Behind a small robot's left elbow, bracket and bearing stand proud of the arm, and this part hides them and keeps fingers away. Take the shoulder's roll axis as datum, with x outward, y rearward and z up: the elbow axis is at z −70, its bracket reaches y 23.5 at z −57, and the upper arm's rear cover, flat at y 18.9, offers two pillars with 1.6 mm pilots that end at y 21, at x −13.2, z −42.5 and x 13.2, z −44. The arm's lead, four wires side by side and 4.4 mm wide, enters that cover from behind at about x −14.5, z −23.5, and must not be pinched. The forearm swings through 100° below y 18.9 and must not touch; no drive load arrives, only knocks when the 1.8 kg robot falls, and 2,000 are needed a year.

The cap is held only at the upper arm and reaches down over the elbow as an overhang, so it should be light and tough: a 1.4 mm ABS shell, injection moulded.

Its rim lies at y 19.3, which lets the forearm pass 0.4 mm below it. The crown rises 8 mm above the rim near z −56, where the bracket stands highest; the inside is then at about 25.8 mm, over 2 mm clear. A domed face is also stiffer than a flat one of the same wall. The lower end is rounded round the elbow. The upper edge slopes down toward the body, to a corner of 8 mm radius, which leaves the arm's lead its way in.

Two 6.2 mm tubes come down from the wall to the pillars. Their 1 mm floors leave a 2 × 5 tapping screw 4 mm of thread, two diameters, and the heads sink into the tubes. Two screws 26 mm apart also stop the cap from turning, so it needs no pegs. Nothing is undercut, and the tool opens along y.

The part in CadQuery (millimetres):

```python
"""Left arm cap rear."""

import math
import cadquery as cq

WALL, FLOOR = 1.4, 1  # covers; under a screw's head, which leaves a 2 x 5 screw two diameters of thread
CLEAR_D = 2.2  # for 2 mm screws
ARM_SIDE = 18.9
CAP_PROFILE = ((-16.3, -88, 15.5), (15.5, -88, 15.5, 1.4), (17, -19.8, 5, 1.5), (-16.8, -26, 8, 0.5))
CAP_CROWN = (0, 130, ((-94, 6.3), (-56, 8), (-15, 6.3)))
CAP_SCREWS, CAP_SEAT = [(-13.2, -42.5), (13.2, -44)], 21
Y = cq.Vector(0, 1, 0)


def tan(degrees):
    return math.tan(math.radians(degrees))


def outline(corners):
    """A face through corners, each rounded by its radius; a fourth number bows the next side outward."""
    edges = []
    for a, b in zip(corners, (*corners[1:], corners[0])):
        start, end = cq.Vector(a[0], a[1], 0), cq.Vector(b[0], b[1], 0)
        if len(a) > 3:
            side = end - start
            outward = cq.Vector(side.y, -side.x, 0).normalized()
            edges.append(cq.Edge.makeThreePointArc(start, (start + end) * 0.5 + outward * a[3], end))
        else:
            edges.append(cq.Edge.makeLine(start, end))
    face = cq.Face.makeFromWires(cq.Wire.assembleEdges(edges))
    for u, v, radius, *_ in corners:
        corner = cq.Vector(u, v, 0)
        nearest = min(face.Vertices(), key=lambda vertex: (vertex.Center() - corner).Length)
        face = face.fillet2D(radius, [nearest])
    return face


def section(corners, inset, height):
    wire = outline(corners).outerWire()
    if abs(inset) > 1e-6:
        wire = wire.offset2D(-inset, "intersection")[0]
    return wire.moved(cq.Location((0, 0, height)))


def crown_body(crown, inset):
    """All that lies under a doubly curved face: its ridge line, swung about an axis far below."""
    u, radius, rows = crown
    axis_z = max(height for _, height in rows) - radius
    ridge = [(v, height - inset) for v, height in rows]
    swing = min(80, math.degrees(110 / radius))
    return (
        cq.Workplane("YZ", origin=(u, 0, 0))
        .moveTo(*ridge[0])
        .spline(ridge[1:], includeCurrent=True)
        .lineTo(rows[-1][0], axis_z)
        .lineTo(rows[0][0], axis_z)
        .close()
        .revolve(2 * swing, (0, axis_z), (1, axis_z))
        .rotate((u, 0, axis_z), (u, 1, axis_z), -swing)
    )


def pad(corners, height, edge, crown, inset=0, draft=1.5):
    """An outline raised with draft, topped by a crown, its edge rounded. With inset, the room inside a wall that thick."""
    levels = (-1 if inset else 0, height + 1)
    body = cq.Solid.makeLoft([section(corners, inset + z * tan(draft), z) for z in levels], True)
    return (
        cq.Workplane(obj=body)
        .intersect(crown_body(crown, inset))
        .faces(">Z")
        .edges()
        .fillet(max(edge - inset, 0.5))
    )


def rod(at, way, diameter, length, draft=0):
    if draft:
        return cq.Solid.makeCone(diameter / 2, diameter / 2 + length * tan(draft), length, at, way)
    return cq.Solid.makeCylinder(diameter / 2, length, at, way)


CAP_RIM = ARM_SIDE + 0.4


def cap_form(inset=0):
    return (
        pad(CAP_PROFILE, 8, 3.6, CAP_CROWN, inset, draft=2)
        .rotate((0, 0, 0), (1, 0, 0), 90)
        .translate((0, -CAP_RIM, 0))
        .mirror("XZ")
    )


cap = cap_form().cut(cap_form(WALL))

# Cups for the screws, ended inside the wall that they grow from
room = cap_form(WALL / 2)
for x, z in CAP_SCREWS:
    cup = cq.Workplane(obj=rod(cq.Vector(x, CAP_SEAT, z), Y, 6.2, 12, 0.6))
    cap = cap.union(cup.intersect(room))

# The hollow of each cup and the hole in its floor
for x, z in CAP_SCREWS:
    seat = cq.Vector(x, CAP_SEAT, z)
    cap = cap.cut(cq.Workplane(obj=rod(seat + Y * FLOOR, Y, 4.1, 50, 0.6)))
    cap = cap.cut(cq.Workplane(obj=rod(seat - Y * 0.01, Y, CLEAR_D, FLOOR + 1)))

result = cap
```
